The last gear of a micro servo carries the horn outside the housing. Heights are in millimetres from the gear below, on which it stands.
- Driver, 4.32 away: 8 teeth, module 0.3, 22.5 degrees, shift +0.35, up to 2.4.
- Sensor shaft: 1.0 diameter, up to 2.35, with a 0.25 deep flat above 0.95 that faces neutral, midway between the stops. It runs in the housing below and bears the gear's lower end. It must follow without play.
- Housing: radius 3.45 free up to 2.4 and 3.44 under the roof, with a 0.25 cove in the corner; roof from 3.1 to 4.15 with a 4.08 bore.
- Stop blocks hang from the roof to 2.5, beyond radius 2.35, with faces 111 degrees either side of neutral. Travel ends at 96.
- Horn: 20 teeth, 3.9 across, seated between 4.15 and 6.65, with a 1.7 tapping screw.
- Stall torque 0.069 N m; thumb push 30 N.
- Humid air; 500,000 a year.

One moulding does five jobs in a column: wheel, stop, bearing, horn seat and sensor drive.

The wheel has 20 teeth over a 2.4 face. Stall puts 0.069 N m / 3.0 mm = 23 N on them, so the material is PA6-GF30, with an estimated 90 MPa at the roots against 110 when moist.

Above it, a 4.5 hub ends 0.1 under the roof and keeps the gear in. A lug 30 degrees wide meets the blocks at 96 degrees. The journal is 4.0, and its 0.08 of play leaves room for swelling.

The spline is 2.5 long, with a chamfer to start the horn. Its screw hole is 1.4 by 4.0 deep.

The shaft's seat is round up to 1.1 and keyed above. Two small ribs in the keyed part crush by 0.04 as the gear is pressed on, which takes up the play at the flat.

The part in CadQuery (millimetres):

```python
"""Output gear."""

import cadquery as cq
from math import acos, cos, hypot, pi, radians, sin, sqrt, tan

upper_seam = 13.0
tower_z = 20.5
tip_z = 23.0
wall = 1.05
roof_t = wall
tower_roof_z = tower_z - roof_t
edge_break = 0.1
lead_in = 0.2
gap = 0.15
end_play = 0.1
faces = [0.6, 0.6, 0.8, 1.4, 2.4]  # of the stages
module, pressure_angle = 0.3, 22.5
wheel, wheel_shift, wheel_stock = 20, -0.05, -0.02
pinion_addendum, wheel_addendum = 1.0, 1.15  # in modules: long wheel teeth keep the contact
root_play = 0.015
pin_play = 0.01
spline_d, spline_root_d, spline_teeth, spline_chamfer = 3.9, 3.55, 20, 0.25  # takes a 20-tooth micro horn
journal_d = 4.0
thrust_d = 4.5
horn_hole_d, horn_hole_depth = 1.4, 4.0  # pilot for a 1.7 mm horn screw, 2 d deep with room to spare
crush_r, crush_bite, crush_pitch = 0.15, 0.04, 0.45  # two ribs in the keyed seat take up its play
lug_angle = 30
lug_r = 3.3
pot_shaft_d = 1.0
pot_flat = 0.25
pot_flat_z = 17.3


def polar(r, angle):
    return r * cos(angle), r * sin(angle)


def gear_outline(module, pressure_angle, teeth, shift, stock, addendum, mate_addendum):
    """Involute spur teeth, one of them on +X.
    The wheels' roots are full round: one arc, tangent to both flanks."""
    alpha = radians(pressure_angle)
    pitch_r = module * teeth / 2
    base_r = pitch_r * cos(alpha)
    tip_r = pitch_r + module * (addendum + shift)
    root_r = pitch_r - module * (mate_addendum - shift) - root_play

    def half_angle(r):
        roll = acos(base_r / r)
        return (pi / 2 + 2 * shift * tan(alpha) + stock / module) / teeth + tan(alpha) - alpha - tan(roll) + roll

    # The arc's radius is half the gap's width at its centre
    round_r = module
    for _ in range(12):
        round_r = base_r * (pi / teeth - half_angle(root_r + round_r))
    foot_r = hypot(base_r, sqrt((root_r + round_r) ** 2 - base_r**2) - round_r)
    flank_r = 0.6 * foot_r + 0.4 * tip_r
    foot, flank, tip = half_angle(foot_r), half_angle(flank_r), half_angle(tip_r)

    step = 2 * pi / teeth
    outline = cq.Workplane("XY").moveTo(*polar(foot_r, -foot))
    for k in range(teeth):
        middle = k * step
        outline = (
            outline
            .threePointArc(polar(flank_r, middle - flank), polar(tip_r, middle - tip))
            .threePointArc(polar(tip_r, middle), polar(tip_r, middle + tip))
            .threePointArc(polar(flank_r, middle + flank), polar(foot_r, middle + foot))
            .threePointArc(polar(root_r, middle + step / 2), polar(foot_r, middle + step - foot))
        )
    return outline.close()


foot = upper_seam + end_play + sum(f + gap for f in faces[1:-1])
face, key_z = faces[4], pot_flat_z + gap - foot
thrust_top, journal_top, top = tower_roof_z - end_play - foot, tower_z - foot, tip_z - foot

spline = (
    cq.Workplane("XY", origin=(0, 0, journal_top))
    .polyline([
        polar(
            (spline_d if k % 4 < 2 else spline_root_d) / 2,
            2 * pi * (k // 4 + (-0.1, 0.1, 0.4, 0.6)[k % 4]) / spline_teeth,
        )
        for k in range(4 * spline_teeth)
    ])
    .close()
    .extrude(top - journal_top)
)
# Lead-in for the horn
spline = spline.cut(
    cq.Workplane("XZ")
    .polyline([
        (spline_d / 2 - spline_chamfer, top),
        (spline_d / 2 + spline_chamfer, top - 2 * spline_chamfer),
        (spline_d / 2 + spline_chamfer, top),
    ])
    .close()
    .revolve(360, (0, 0, 0), (0, 1, 0))
)

# Stop lug, its outer edge broken to clear the cove under the housing's roof
lug = (
    cq.Workplane("XZ")
    .polyline([
        (journal_d / 2 + edge_break, face),
        (lug_r, face),
        (lug_r, thrust_top - edge_break),
        (lug_r - edge_break, thrust_top),
        (journal_d / 2 + edge_break, thrust_top),
    ])
    .close()
    .revolve(lug_angle, (0, 0, 0), (0, 1, 0))
    .rotate((0, 0, 0), (0, 0, 1), -lug_angle / 2)
)

gear = (
    gear_outline(module, pressure_angle, wheel, wheel_shift, wheel_stock, wheel_addendum, pinion_addendum)
    .extrude(face)
    .union(cq.Workplane("XY").circle(thrust_d / 2).extrude(thrust_top))
    .union(cq.Workplane("XY").circle(journal_d / 2).extrude(journal_top))
    .union(spline)
    .union(lug)
)
gear = (
    gear.faces(">Z").workplane(origin=(0, 0, top))
    .hole(horn_hole_d, horn_hole_depth)
    .faces(">Z").edges(cq.selectors.RadiusNthSelector(0))
    .chamfer(lead_in)
)

# Seat for the sensor shaft: round where the shaft bends most, keyed above
seat_d, seat_top = pot_shaft_d + pin_play, top - horn_hole_depth
key = (
    cq.Workplane("XY", origin=(0, 0, key_z))
    .pushPoints([(seat_d - pot_flat, 0)])
    .rect(seat_d, seat_d)
    .extrude(seat_top - key_z)
)
ribs = (
    cq.Workplane("XY", origin=(pot_shaft_d / 2 - pot_flat + crush_r - crush_bite, 0, key_z))
    .pushPoints([(0, -crush_pitch / 2), (0, crush_pitch / 2)])
    .circle(crush_r)
    .extrude(seat_top - key_z)
)
seat = cq.Workplane("XY").circle(seat_d / 2).extrude(seat_top).cut(key.union(ribs))
gear = gear.cut(seat).cut(
    cq.Workplane(obj=cq.Solid.makeCone(pot_shaft_d / 2 + lead_in, pot_shaft_d / 2, lead_in))
)

result = gear
```
